- Pressure body of a double-acting air cylinder with a 50 mm piston; 1,500 a year.
- Datum: inner face of the front cap's rim. The rear cap's inner face is 94.9 mm behind it.
- Each rim is 52 mm in diameter and 5.15 long, its O-ring 1.05 to 2.9 from the inner face, held by a circlip (groove 55 × 2.15). Cap noses end 9.75 from the inner faces.
- The piston seal, 50.4 mm free, enters from the front and works between 10.0 and 87.8.
- Two 1/4-18 NPT fittings on one side, each going in 10.02 mm.
- 4 mm round magnetic switches, movable along the sides.
- Both ends take M8 screws on a 50 mm square, 12 mm deep; the rear also takes a 51.9 × 1.5 spigot.
- 15 bar proof; blows of up to 6.2 kN outward on the caps.
- Room: 75 wide, 80 high; the unit must be short.

Switch slots and a raised port side run the full length, so the body is extruded in 6063-T6 and sawn; bores, ports and threads follow, then honing and hard anodising.

The square is 64 mm. From its face to the cap seat is only 6 mm, too little for the fittings, so a strip 7 mm high gives ports 10.5 deep. Three 2.4 mm feed holes in a row take less length than one large hole, which lets the O-rings lie close by. They open at a 51 mm entry with a 15° lead-in, so the 50.4 mm seal passes them free.

The lip outside each circlip is 3 mm: 6 × 6,200 / (π × 55) × 1.5 / 3² = 36 MPa. It is short to save length, and its groove corner needs a cycle test. The thinnest wall that holds pressure, 1.0 mm, lies between a port's floor and that groove; the webs between the feed holes are 0.8 mm, with the same air on both sides. Both ends are alike, so the body cannot be built the wrong way round.

The model, in CadQuery:

```python
"""Body. X runs along the bore from the front end face, so the brief's datum lies at x = 10.3; the ports face +Z."""

import math
import cadquery as cq

BORE = 50
STROKE = 75
HARD_COAT = 0.025
EDGE = 0.3  # broken edges and small lead-ins
BODY_L = 40.5 + STROKE
BODY_W = 64
CORNER_R = 7
STRIP_W, STRIP_H, STRIP_R = 21, 7, 1  # port strip: width on top, height, edge radius
SLOT_PITCH, SLOT_MOUTH = 26.5, 3  # two switch slots a face
SLOT_D, SLOT_DEPTH, SLOT_LIP_R = 4.3, 2.7, 0.4  # C-slot for 4 mm round switches, depth to its centre
BOLT_PITCH = 50
BOLT_D = 8
BOLT_CORE = 6.8
BOLT_DEPTH = 16
BOLT_CSK = 8.8
BORE_D = BORE + HARD_COAT  # honed; 50 H8 once it is anodised and polished
SEAT_SIZE, SEAT_DEPTH = 52, 10.3  # counterbore for gland and plug, H8
SEAT_D = SEAT_SIZE + HARD_COAT
SEAT_LEAD = 0.4
ENTRY_D, ENTRY_DEPTH = 51, 11.8  # wider than the free piston seal until past the feed holes, so that it never touches them
ENTRY_ANGLE = 15  # lead-in from there to the bore
CLIP_LIP, CLIP_SLOT, CLIP_GROOVE = 3, 2.15, 55  # groove for DIN 472 52 x 2; the standard's lip of 4.5, for 42 kN, has no room ahead of the ports
CLIP_LEAD = (0.6, 0.32)  # leads the cap's O-ring out of that groove, length and rise
PORT_SETBACK = 10.5
PORT_D = 13.62
PORT_TAPER = 1 / 16
PORT_DEPTH, PORT_CSK = 10.5, 14  # a fitting goes in 5.79 by hand and 10.02 after three turns of the wrench
PORT_RELIEF_D, PORT_RELIEF_W = 13.5, 1.5  # the thread is full down to this relief, in which the fitting's tip ends free
PORT_THREAD = PORT_DEPTH - 1  # where the threading tool stops, in the relief
PORT_END_D = PORT_D - PORT_TAPER * PORT_THREAD  # the thread is cut with its taper, and drawn plain at this small end
FEED_D, FEED_PITCH, FEED_COUNT = 2.4, 3.2, 3
STRIP_TOP = BODY_W / 2 + STRIP_H
PORT_XS = (PORT_SETBACK, BODY_L - PORT_SETBACK)
ENTRY_L = (ENTRY_D - BORE_D) / 2 / math.tan(math.radians(ENTRY_ANGLE))
BOLT_PLACES = [(y * BOLT_PITCH / 2, z * BOLT_PITCH / 2) for y, z in ((-1, -1), (1, -1), (1, 1), (-1, 1))]


def turned(outline):
    """Round piece from the (x, diameter) corners of its half section, revolved about X."""
    return cq.Workplane("XY").polyline([(x, d / 2) for x, d in outline]).close().revolve(360, (0, 0, 0), (1, 0, 0))


def body_outline():
    """Rounded square and port strip."""
    half, foot = BODY_W / 2, (SLOT_PITCH - SLOT_MOUTH) / 2
    strip = (
        cq.Workplane("YZ")
        .polyline([(foot, half), (STRIP_W / 2, STRIP_TOP), (-STRIP_W / 2, STRIP_TOP), (-foot, half)])
        .close()
        .extrude(BODY_L)
        .edges("|X and >Z")
        .fillet(STRIP_R)
    )
    return cq.Workplane("YZ").rect(BODY_W, BODY_W).extrude(BODY_L).edges("|X").fillet(CORNER_R).union(strip)


def is_lip(edge):
    """Whether a lengthwise edge lies on a side wall of a switch slot's mouth."""
    c = edge.Center()
    return abs(abs(min(abs(c.y), abs(c.z)) - SLOT_PITCH / 2) - SLOT_MOUTH / 2) < 0.01


def body_profile():
    """The outside of the extrusion: the outline with its eight switch slots."""
    profile = body_outline()
    half, mouth = BODY_W / 2, SLOT_MOUTH / 2
    centre = half - SLOT_DEPTH
    throat = centre + math.sqrt((SLOT_D / 2) ** 2 - mouth**2)
    for y in (-SLOT_PITCH / 2, SLOT_PITCH / 2):
        slot = (
            cq.Workplane("YZ")
            .moveTo(y - mouth, half)
            .lineTo(y - mouth, throat)
            .threePointArc((y, centre - SLOT_D / 2), (y + mouth, throat))
            .lineTo(y + mouth, half)
            .close()
            .extrude(BODY_L)
        )
        for angle in (0, 90, 180, 270):
            profile = profile.cut(slot.rotate((0, 0, 0), (1, 0, 0), angle))
    return profile.edges("|X").filter(is_lip).fillet(SLOT_LIP_R)


def body_seat():
    """From an end face inward: lead-in, seat for gland or plug, shoulder, entry under the feed holes, lead-in to the bore."""
    return [
        (0, SEAT_D + 2 * SEAT_LEAD), (SEAT_LEAD, SEAT_D), (SEAT_DEPTH, SEAT_D),
        (SEAT_DEPTH, ENTRY_D), (ENTRY_DEPTH, ENTRY_D), (ENTRY_DEPTH + ENTRY_L, BORE_D),
    ]


def clip_groove():
    """From an end face inward: the circlip's groove, and the lead-in behind it."""
    back = CLIP_LIP + CLIP_SLOT
    return [(CLIP_LIP, SEAT_D), (CLIP_LIP, CLIP_GROOVE), (back, CLIP_GROOVE), (back, SEAT_D + 2 * CLIP_LEAD[1]), (back + CLIP_LEAD[0], SEAT_D)]


front = [(0, 0)] + body_seat()[:2] + clip_groove() + body_seat()[2:]
bore = turned(front + [(BODY_L - x, d) for x, d in reversed(front)])
ends = [cq.Workplane("ZY"), cq.Workplane("YZ", origin=(BODY_L, 0, 0))]

body = body_outline().faces("<X or >X").edges().chamfer(EDGE)
body = body.intersect(body_profile()).cut(bore)

body = body.copyWorkplane(ends[1]).pushPoints(BOLT_PLACES).hole(BOLT_CORE)
for end in ends:
    body = body.copyWorkplane(end).pushPoints(BOLT_PLACES).cskHole(BOLT_D, BOLT_CSK, 90, BOLT_DEPTH)

strip_top = cq.Workplane("XY", origin=(0, 0, STRIP_TOP))
ports = [(x, 0) for x in PORT_XS]
feeds = [(x, (i - (FEED_COUNT - 1) / 2) * FEED_PITCH) for x in PORT_XS for i in range(FEED_COUNT)]
reliefs = (
    cq.Workplane("XY", origin=(0, 0, STRIP_TOP - PORT_DEPTH))
    .pushPoints(ports)
    .circle(PORT_RELIEF_D / 2)
    .extrude(PORT_RELIEF_W)
)
body = body.copyWorkplane(strip_top).pushPoints(ports).cskHole(PORT_END_D, PORT_CSK, 90, PORT_DEPTH)
body = body.cut(reliefs)
body = body.copyWorkplane(strip_top).pushPoints(feeds).hole(FEED_D, STRIP_TOP)

result = body
```
